Fingers tune a guitar string with this button. Its datum is its lower seat, square to the shaft's axis.

- Shaft: steel stem 4.47 mm across with flats 3.48 mm apart, before nickel that adds 0.01 mm to each; it reaches 6 mm into the button.
- Screw: M2.5 x 12 pan head, 5 mm across and 2.1 mm high, driven from the outer end into the stem. It must pull the button down on a 6.5 mm spring washer and leave room to adjust.
- Torque: 0.15 N m, with barely any free turn.
- The string's 100 N squeezes the button between screw head and washer for years.
- Neighbouring buttons turn on axes 25 mm apart.
- The headstock's edge lies 2.65 mm below the seat; its back face is 4.5 mm from the shaft's axis.
- Bright finish, proof against sweat. 300,000 a year.

A lasting 100 N under a small screw head would make plastic creep, so the button is die-cast zinc, buffed and chromed. It weighs about 10 g, which is the price.

The oval is 21 mm wide, leaving 4 mm to its neighbour; 0.15 N m then takes about 7 N from each finger. It is 8 mm thick in the middle and thins to 2.8 mm at the ends. The oval's lower edge curves up, away from the headstock, as it turns.

The socket is cast with a taper and broached parallel, to 4.5 mm with flats 3.5 mm apart: about 0.4 degrees of free turn on the nickelled stem. It is 6.5 mm deep, so the stem stops 0.5 mm short and the screw can still tighten. The cast hole runs 2.5 mm further, as room for chips.

The screw's seat is 13.7 mm up, which puts 4.3 mm of thread in the stem. A 5.2 mm recess takes the head, all but the top of its dome.

The model, in FreeCAD:

```python
"""Button. Its origin is the oval's middle, with the shaft's axis along z; the lower seat is at z = -7.9."""

import math
import FreeCAD as App
import Part
from FreeCAD import Vector

DRIVE_D = 4.5
DRIVE_FLATS = 3.5
EDGE_R = 0.4
CORE_DRAFT = 2
WASHER_D = 6.5
BUTTON_W, BUTTON_H, BUTTON_T, BUTTON_END_T = 21, 15.6, 8, 2.8
RIM_CROWN = 0.3
BUTTON_SEAT = -7.9
RECESS_D = 5.2
RECESS_FLOOR = 5.8
SOCKET_DEPTH, SCREW_HOLE_D = 6.5, 2.7  # the socket is broached to size
CORE_DEPTH, SOCKET_STOCK, SOCKET_DRAFT = 9, 0.1, 1.5  # its cast hole goes on, as room for the chips


def slope(angle):
    return math.tan(math.radians(angle))


def flatted(d, flats):
    """A circle with two flats, which face along y."""
    x, y = math.sqrt(d**2 - flats**2) / 2, flats / 2
    z = BUTTON_SEAT
    edges = [
        Part.LineSegment(Vector(-x, -y, z), Vector(x, -y, z)),
        Part.Arc(Vector(x, -y, z), Vector(d / 2, 0, z), Vector(x, y, z)),
        Part.LineSegment(Vector(x, y, z), Vector(-x, y, z)),
        Part.Arc(Vector(-x, y, z), Vector(-d / 2, 0, z), Vector(-x, -y, z)),
    ]
    return Part.Face(Part.Wire([e.toShape() for e in edges]))


def oval(y, inset):
    """The button's ellipse, across the y axis."""
    ellipse = Part.Ellipse(
        Vector(BUTTON_W / 2 - inset, y, 0),
        Vector(0, y, BUTTON_H / 2 - inset),
        Vector(0, y, 0),
    )
    return Part.Wire([ellipse.toShape()])


def button_outside():
    """An oval with a crowned rim and two arched faces."""
    half_t = BUTTON_T / 2 + 0.1
    body = Part.makeLoft([oval(half_t, RIM_CROWN), oval(0, 0), oval(-half_t, RIM_CROWN)], True)
    arch_r = BUTTON_W**2 / (4 * (BUTTON_T - BUTTON_END_T)) + (BUTTON_T - BUTTON_END_T) / 4
    for way in (1, -1):
        arch = Part.makeCylinder(
            arch_r, 2 * BUTTON_H, Vector(0, way * (arch_r - BUTTON_T / 2), -BUTTON_H)
        )
        body = body.common(arch)
    edges = [e for f in body.Faces if isinstance(f.Surface, Part.Cylinder) for e in f.Edges]
    body = body.makeFillet(EDGE_R, edges)
    # Flat seat for the spring washer
    seat = Part.makeCylinder(WASHER_D / 2, 2, Vector(0, 0, BUTTON_SEAT))
    return body.fuse(seat)


def socket_core():
    """The socket as cast: tapered, with stock for the broach."""
    r, y = DRIVE_D / 2 - SOCKET_STOCK, DRIVE_FLATS / 2 - SOCKET_STOCK
    inset = CORE_DEPTH * slope(SOCKET_DRAFT)
    x, bottom, top = -DRIVE_D / 2, BUTTON_SEAT, BUTTON_SEAT + CORE_DEPTH
    cone = Part.makeCone(r, r - inset, CORE_DEPTH, Vector(0, 0, bottom))
    # Turn the cone's seam to where the flats cut it away
    cone = cone.rotated(Vector(0, 0, 0), Vector(0, 0, 1), 90)
    flats = Part.Face(Part.makePolygon([
        Vector(x, -y, bottom),
        Vector(x, y, bottom),
        Vector(x, y - inset, top),
        Vector(x, -y + inset, top),
        Vector(x, -y, bottom),
    ])).extrude(Vector(DRIVE_D, 0, 0))
    return cone.common(flats)


def button_recess():
    """The recess for the screw's head, and the hole for its shank."""
    top, floor = BUTTON_H / 2 + 1, BUTTON_SEAT + CORE_DEPTH
    start = floor - 1  # runs into the socket
    profile = Part.makePolygon([
        Vector(0, 0, start),
        Vector(SCREW_HOLE_D / 2 + (start - floor) * slope(CORE_DRAFT), 0, start),
        Vector(SCREW_HOLE_D / 2 + (RECESS_FLOOR - floor) * slope(CORE_DRAFT), 0, RECESS_FLOOR),
        Vector(RECESS_D / 2, 0, RECESS_FLOOR),
        Vector(RECESS_D / 2 + (top - RECESS_FLOOR) * slope(CORE_DRAFT), 0, top),
        Vector(0, 0, top),
        Vector(0, 0, start),
    ])
    return Part.Face(profile).revolve(Vector(0, 0, 0), Vector(0, 0, 1), 360)


button = button_outside().cut(socket_core()).cut(button_recess())
# Parallel socket, which slides on the stem's flats
button = button.cut(flatted(DRIVE_D, DRIVE_FLATS).extrude(Vector(0, 0, SOCKET_DEPTH)))

result = button.removeSplitter()
Part.show(result)
```
